- Pulls a camera against an 8.5 mm plate by its tripod socket, 1/4-20 UNC to ISO 1222.
- Must stand 4 to 5 mm out of the plate when tight.
- The plate has a 4.9 mm hole, with a counterbore 7 mm across and 6 mm deep on the camera's side. The screw is put in from that side.
- While the camera is slid on, the screw is held drawn back by its knob, below the surface. Nothing may catch, and the screw may not drop out.
- Behind the plate come a 1 mm washer and a knob with a blind hole, 4.8 mm across and 10 mm deep. A 2 mm cross pin joins knob and screw 3 mm from the washer.
- Hand torque up to 1 N m, which pulls about 790 N.

To slide freely the screw needs one plain stem smaller than both the hole and the thread's root. The root of 1/4-20 is about 4.8 mm, so the stem is 4.7 mm from thread to tail, with no step to catch in the hole.

The thread is 5.5 mm long. Tight, it stands out 4.5 mm; drawn back, it meets the counterbore's floor with its tip 0.5 mm below the surface. The same floor stops it from falling through.

The stem runs 9 mm into the knob's 10 mm hole, so it never bottoms. The cross hole is the weak section: 8.2 mm² remain, and 790 N gives 96 MPa. The torque adds at most about 80 MPa of shear, 170 MPa together. Steel takes that and resists wear from daily use, so I turn it from 11SMnPb30, cross-drill and blacken it. A 0.8 mm chamfer finds the socket, and 0.5 mm on the tail finds the knob.

CAD program (build123d, mm):

```python
"""Camera screw."""

import math
from build123d import *

LEAD = 0.5  # lead-in chamfers
PLATE_T = 8.5
TRIPOD = 6.35
TRIPOD_L = 5.5
TRIPOD_OUT = 4.5
TRIPOD_LEAD = 0.8
STEM_D, TAIL_L = 4.7, 9  # plain and under the thread's root, so that no step passes the plate's hole
WASHER_T = 1
STEM_END = TRIPOD_OUT + PLATE_T + WASHER_T
BOSS_D = 12
BOSS_L = 6
PIN_D = 2
PIN_AT = BOSS_L / 2
UP = (Align.CENTER, Align.CENTER, Align.MIN)


def boss(d, z, height, mode=Mode.ADD):
    with Locations((0, 0, z)):
        Cylinder(d / 2, height, align=UP, mode=mode)


def cross_hole(z):
    with Locations((0, 0, z)):
        Cylinder(PIN_D / 2, 2 * BOSS_D, rotation=(90, 0, 0), mode=Mode.SUBTRACT)


def rims(part, *places):
    """The round edges at these (diameter, height)."""
    return [e for e in part.edges().filter_by(GeomType.CIRCLE) if any(math.dist((2 * e.radius, e.arc_center.Z), p) < 1e-3 for p in places)]


with BuildPart() as screw:
    boss(TRIPOD, 0, TRIPOD_L)
    boss(STEM_D, 0, STEM_END + TAIL_L)
    chamfer(rims(screw, (TRIPOD, 0)), TRIPOD_LEAD)
    chamfer(rims(screw, (STEM_D, STEM_END + TAIL_L)), LEAD)
    cross_hole(STEM_END + PIN_AT)

result = screw.part
```
